The rear end of a motor can on an underwater vehicle has to be closed against 2 MPa, and the motor's cable must leave there square to the can's axis. The can is 38 mm outside with a 25 mm bore, and its wall has four M2.5 threads, 7 mm deep, on a 31 mm circle. The cable entry is a bought fitting with an M10 thread 8 mm long; it seals on a flat face and is 14 mm across flats. Behind the can there is room for 21 mm. The cap comes off for service, in salt water conditions, and 100 are made a year.

A side exit sets the length. The flat for the cable entry is a spot face of 16.5 mm, and with a little metal at both ends the cap becomes 18 mm thick, inside the 21 mm allowed.

I turn it from aluminium bar, with a spigot 8 mm long and one O-ring for the can's bore. A blind room of 16 mm lets the wires turn from the can to the side. Between it and the spot face, at 16 mm radius, 8 mm of wall remain, so the M10 thread is used in full.

The room ends 3 mm before the outer face. That floor sees 1.24 × 2 × (8 / 3)² = 18 MPa at depth, which is low for 6061. The four screws pass the whole cap at 45 degrees to the cable entry, and their heads are sunk.

CAD program (CadQuery, mm):

```python
"""Tilt cap. z = 0 is the can's end."""

import cadquery as cq

CLEAR = {2: 2.4, 2.5: 2.9, 3: 3.4, 4: 4.5, 5: 5.5, 6: 6.6, 8: 9, 10: 11}  # ISO 273 medium
SQUEEZE, GROOVE_W = 0.2, 1.2  # O-ring grooves, in cords
ANODISE, SPIGOT_PLAY = 0.04, 0.08  # the hard coat, half of which grows outward, and the play that it leaves a spigot in its bore
GROWTH = ANODISE / 2
SLIP = SPIGOT_PLAY + 4 * GROWTH
EDGE = 0.4
SPIGOT_L = 8
CORD = 2
SMALL_GLAND = (10, 8, 14, 8, 12, 18)
PORT_SPOT_D = 16.5
SMALL_BOLT_BORE = 5
CAN_D = 38
CAN_BORE = 25
CAN_BOLT_R = 15.5
CAN_CAP_T = 18
CAN_PORT_Z, CAN_PORT_FLAT, CAN_WAY = -9, 16, (16, -15)


def groove(bore, z):
    """O-ring groove in the spigot for that bore, with room for the coat of both, for a rising outline."""
    land, root, half = (bore - SLIP) / 2, bore / 2 - CORD * (1 - SQUEEZE) - 2 * GROWTH, CORD * GROOVE_W / 2 + GROWTH
    return [(land, z - half), (root, z - half), (root, z + half), (land, z + half)]


CAN_PORT = cq.Workplane("YZ", origin=(CAN_PORT_FLAT, 0, CAN_PORT_Z))
CAN_CAP_SEAT = 15
can_bolts = cq.Workplane("XY", origin=(0, 0, -CAN_CAP_SEAT)).polarArray(CAN_BOLT_R, 45, 360, 4)

r, land, way = CAN_D / 2, (CAN_BORE - SLIP) / 2, CAN_WAY[0] / 2
cap = (
    cq.Workplane("XZ")
    .polyline([
        (0, -CAN_CAP_T),
        (r - EDGE, -CAN_CAP_T), (r, -CAN_CAP_T + EDGE),
        (r, -EDGE), (r - EDGE, 0),
        (land, 0),
        *groove(CAN_BORE, SPIGOT_L / 2),
        (land, SPIGOT_L - EDGE), (land - EDGE, SPIGOT_L),
        (way + EDGE, SPIGOT_L), (way, SPIGOT_L - EDGE),
        (way, CAN_WAY[1]), (0, CAN_WAY[1]),
    ])
    .close()
    .revolve(360, (0, 0, 0), (0, 1, 0))
    .cut(CAN_PORT.circle(PORT_SPOT_D / 2).extrude(r))
    .cut(CAN_PORT.circle(SMALL_GLAND[0] / 2).extrude(-(CAN_PORT_FLAT - way + 2.5)))
    .cut(can_bolts.circle(SMALL_BOLT_BORE / 2).extrude(-CAN_CAP_T))
    .cut(can_bolts.circle(CLEAR[2.5] / 2).extrude(CAN_CAP_SEAT))
)

result = cap
```
